Needed: a bearing that lets a 6 mm square shaft turn in the round holes of a plastic handle. The shaft carries a cord spool and is cranked by hand.

- Two arms, each 4.5 mm thick, have holes that taper from 11.3 mm at the inner face to 11.2 mm at the outer. Their inner faces are 16 mm apart.
- The spool between them is 12.5 mm tall over its end faces. Snap posts stand 0.7 mm proud of each face, 8.6 mm and more from the axis. It must not rub on the arms, and should have about 0.5 mm of end play.
- Under the lower arm lies a soft ring with an 11 mm bore, which should stay centred on the shaft. The part that presses this ring stands 2 mm below the arm.
- Worst radial load on one bearing: 160 N, with cord pull and crank force together. Speed is 1 to 2 turns a second, and a full stroke takes 2.6 turns.
- Runs dry, indoors. Two per product, 200,000 a year.

A square shaft can't run in a round hole, so the bush turns with the shaft and its outside is the bearing. Moulded acetal runs dry against the arm.

The square hole is 6.2 mm at the tip and widens slightly toward the collar for draft. The shank is 11 mm at the collar and narrows to 10.9 mm near the tip for draft. The arm's hole narrows the same way, which leaves 0.3 mm of play all along. At 160 N the pressure is 160 / (11 × 4.5) = 3.2 MPa, low for acetal at rest. At 2 turns a second the shank slides at 0.07 m/s, and pressure times speed is 0.22 MPa·m/s, about twice what plain acetal stands dry in continuous running. But a full stroke lasts only 1.3 s: with a friction of 0.3 it makes 160 × 0.3 × 0.07 × 1.3 = 4 J of heat, which warms the 0.7 g bush by about 4 °C.

A 14.5 mm collar, 1.5 mm thick, keeps the spool off the arm. It lies inside the ring of posts, and leaves their tips 0.8 mm clear of the arm. With one at each end the stack is 12.5 + 3 = 15.5 mm, and 0.5 mm of the 16 mm gap remains as end play.

The shank is 5.4 mm long, so at the lower arm it stands 0.9 mm out and centres the soft ring, still 1.1 mm short of the part that presses it.

CAD program (FreeCAD, mm):

```python
"""Shaft bush. Turns with the square shaft; its thrust collar lies under z = 0."""

import math

import FreeCAD as App
import Part
from FreeCAD import Vector

SLIP = 0.2  # the square hole's play on the shaft
BUSH_D = 11
SHAFT = 6
THRUST_D, THRUST_T, SHAFT_BUSH_L = 14.5, 1.5, 5.4


def revolved(*points):
    """A half section of (radius, height) points, revolved about Z."""
    half = [Vector(r, 0, z) for r, z in points]
    face = Part.Face(Part.makePolygon(half + half[:1]))
    return face.revolve(Vector(0, 0, 0), Vector(0, 0, 1), 360)


def square(side, z):
    """A square wire centred on Z at height z."""
    h = side / 2
    return Part.makePolygon([Vector(-h, -h, z), Vector(h, -h, z), Vector(h, h, z), Vector(-h, h, z), Vector(-h, -h, z)])


length = SHAFT_BUSH_L
bush = revolved((0, -THRUST_T), (THRUST_D / 2, -THRUST_T), (THRUST_D / 2, 0), (BUSH_D / 2, 0), (BUSH_D / 2 - 0.05, length - 0.4),
                (BUSH_D / 2 - 0.45, length), (0, length))

# the square hole widens downwards by 0.5 degrees a side
widening = (length + THRUST_T) * math.tan(math.radians(0.5))
hole = Part.makeLoft([square(SHAFT + SLIP, length), square(SHAFT + SLIP + 2 * widening, -THRUST_T)], True, True)

result = bush.cut(hole)
Part.show(result)
```
